A chain-drive gear motor needs a bracket on the floor of a mobile robot, in damp air; 30 a year.

Datum: on the floor, under the gearhead's face. The shaft points along +x, its axis at z = 57.5. The gearhead is 90 square, with a 40 mm pilot and four M8 threads on a 104 circle, at 45°. The motor weighs 3.3 kg, centred about 70 behind the face. The chain runs at x = 30 toward +y and pulls up to 500 N.

M5 threads lie under the floor at x = 16 and 42, y = ±50. The motor must slide 3 toward +y to fit the chain and 14 back to tighten it.

A battery is lifted out past the bracket: in every position, keep clear the space with x below 8 and y above 62, at all heights.

One bent angle does it: an upright for the gearhead and a foot under the chain. The pull runs along the upright's plane, where sheet is stiff: 500 N × 57.5 mm over 100 mm between the screw rows is about 290 N.

The chain runs 28 mm in front of the sheet, so it also twists the upright with 14 N m. Across the lower screw holes 94 × 3.04² / 3 = 290 mm³ remains, which makes 48 MPa; the motor's overhang adds about a third. Stainless steel needs no paint in the damp and is nearly three times as stiff as aluminium of the same gauge.

The upright has a 41 mm hole for the pilot and four of 9 mm. The foot has four slots, 22.5 by 5.5, which give the 17 mm of slide. They sit 5.5 off the screws' middle, because the travel is 3 one way and 14 the other.

The foot is 135 long. A corner is cut away beyond y = 50, up to x = 9; with the motor slid fully forward the upright still ends at 53, clear of the battery.

The model, in CadQuery:

```python
"""Motor bracket. Its origin lies on the floor, under the gearhead's face."""

import cadquery as cq

SKIN = 1.52
PLATE = 3.04
CLEAR = {2: 2.4, 2.5: 2.9, 3: 3.4, 4: 4.5, 5: 5.5, 6: 6.6, 8: 9}
TAKE_UP = (3, 14)
DRIVE_Y, DRIVE_Z, DRIVE_FACE, DRIVE_CIRCLE = 138, 127, 62, 104  # 90 mm gearhead
BATTERY_Y = 395
BAR = 20
LOW_Z = 58
FLOOR_Z = LOW_Z + BAR / 2
FLOOR_BARS = (-90, DRIVE_Y - 50, DRIVE_Y + 50, BATTERY_Y, 690)
DRIVE_SCREWS = [(x, y) for x in (78, 104) for y in FLOOR_BARS[1:3]]


def folded(path, t, y, length):
    """Bent sheet: an L in x and z, extruded from y toward -y. The inside radius is one thickness."""
    sheet = cq.Workplane("XZ", origin=(0, y, 0)).polyline(path).close().extrude(length)
    sheet = sheet.edges("|Y and <X and <Z").fillet(2 * t)
    return sheet.edges(cq.selectors.NearestToPointSelector((t, y - length / 2, t))).fillet(t)


axis, (slacken, tighten) = DRIVE_Z - FLOOR_Z - SKIN, TAKE_UP
top = axis + 47

part = folded(
    [(0, top), (0, 0), (52, 0), (52, PLATE), (PLATE, PLATE), (PLATE, top)],
    PLATE,
    59 + tighten,
    118 + slacken + tighten,
)

# the battery passes here
part = part.cut(
    cq.Workplane("XY", origin=(-1, 50, -1)).box(10, 10 + tighten, 2 * axis + 1, centered=False)
)

face = cq.Workplane("YZ", origin=(0, 0, axis))
part = part.cut(face.circle(41 / 2).extrude(PLATE))
part = part.cut(
    face.polarArray(DRIVE_CIRCLE / 2, 45, 360, 4).circle(CLEAR[8] / 2).extrude(PLATE)
)

part = part.cut(
    cq.Workplane("XY")
    .pushPoints([(x - DRIVE_FACE, y - DRIVE_Y + (tighten - slacken) / 2) for x, y in DRIVE_SCREWS])
    .slot2D(slacken + tighten + CLEAR[5], CLEAR[5], 90)
    .extrude(PLATE)
)

result = part
```
